Design the post that holds a drone's satellite antenna, with its built-in compass, 35 mm above a clamp on the hull. Heights count from the clamp's flat top, which is 22 × 24 mm and has a 16 mm bore; a countersunk M3 × 8 screw comes in from the tail side at 4.5 mm below, its head flush 12 mm from the bore's axis, and a soft 12 mm sleeve in the bore, its top at 11.5 mm below, is to be pressed down to keep rain out. The antenna weighs 180 g, is 126 mm across, and has three M3 threads in its base on a 28 mm circle, at 90° (toward the nose), 195° and 345°, reached from underneath. Its lead has a plug that needs a 9 mm passage. The compass must face the nose after every refit. 120 a year.

Heading matters more than strength: 180 g at some 5 g of landing shock is about 9 N. I turn the post from 6061 bar, with the 9 mm passage bored through so that the lead's plug can be threaded in.

Below, a 15.95 mm spigot fits the clamp's bore. It is 12 mm long, so it presses the soft sleeve by 0.5 mm. A single M3 thread in its tail side, 4.5 mm down, lets the clamp's screw both set the angle and lock the post. At 8 mm long, that screw would end 4 mm from the axis, 0.5 mm inside the passage, and catch the plug. I therefore ask the clamp's designer to shorten it to 7 mm: it then ends 0.5 mm short of the passage and still has 3 mm of thread in the post. A 22 mm foot takes the load on the clamp's top.

Above, a flange 36 mm across and 3 mm thick has three clearance holes at the antenna's uneven angles, so the antenna fits one way only. The shaft is 18 mm, widening to 20 mm under the flange. This leaves about 1 mm beside the screw heads at radius 14 mm, and the 22 mm foot stays clear of the key from below.

The part in FreeCAD (millimetres):

```python
"""Mast. Its foot rests on the clamp's flat top at z = 0, and the nose is toward +y. MAST_Z, MAST_TOP and MAST_SCREW_Z count from 45 mm below z = 0."""

import math
import FreeCAD as App
import Part
from FreeCAD import Vector

MAST_Z, MAST_TOP, MAST_D, MAST_FOOT_D, MAST_BORE = 45, 80, 18, 22, 9  # the lead's plug passes the bore
MAST_BOSS_W, MAST_SEAT, MAST_PLAY, MAST_SPIGOT_L, MAST_SCREW_Z = 24, 16, 0.05, 12, 40.5  # a countersunk screw, once shortened from 8 to 7 to end short of the bore, sets and locks the compass's heading
MAST_FLANGE, DISC_SCREWS = (36, 3), [(14, a) for a in (90, 195, 345)]  # uneven, so that the antenna fits only with its front to the nose


def polar(r, angle):
    return r * math.cos(math.radians(angle)), r * math.sin(math.radians(angle))


def turned(*profile):
    """A body of revolution about z, from (diameter, z) corners."""
    points = [Vector(d / 2, 0, z) for d, z in profile]
    face = Part.Face(Part.makePolygon(points + points[:1]))
    return face.revolve(Vector(0, 0, 0), Vector(0, 0, 1), 360)


MAST_SCREW = Vector(0, -MAST_BOSS_W / 2, MAST_SCREW_Z)
MAST_L, MAST_FIT = MAST_TOP - MAST_Z, MAST_SEAT - MAST_PLAY
MAST_NECK = MAST_L - MAST_FLANGE[1]
MAST_OUTSIDE = [  # diameter, z from the foot
    (MAST_FIT - 1, -MAST_SPIGOT_L), (MAST_FIT, 0.5 - MAST_SPIGOT_L), (MAST_FIT, 0), (MAST_FOOT_D, 0), (MAST_FOOT_D, 3), (MAST_D, 9), (MAST_D, MAST_NECK - 6), (MAST_D + 2, MAST_NECK),
    (MAST_FLANGE[0], MAST_NECK), (MAST_FLANGE[0], MAST_L)]

mast = turned(*MAST_OUTSIDE, (MAST_BORE, MAST_L), (MAST_BORE, -MAST_SPIGOT_L))
for at in DISC_SCREWS:
    mast = mast.cut(Part.makeCylinder(3.2 / 2, MAST_FLANGE[1], Vector(*polar(*at), MAST_NECK)))
mast = mast.cut(Part.makeCylinder(3 / 2, MAST_BOSS_W / 2, MAST_SCREW - Vector(0, 0, MAST_Z), Vector(0, 1, 0)))

result = mast
Part.show(result)
```
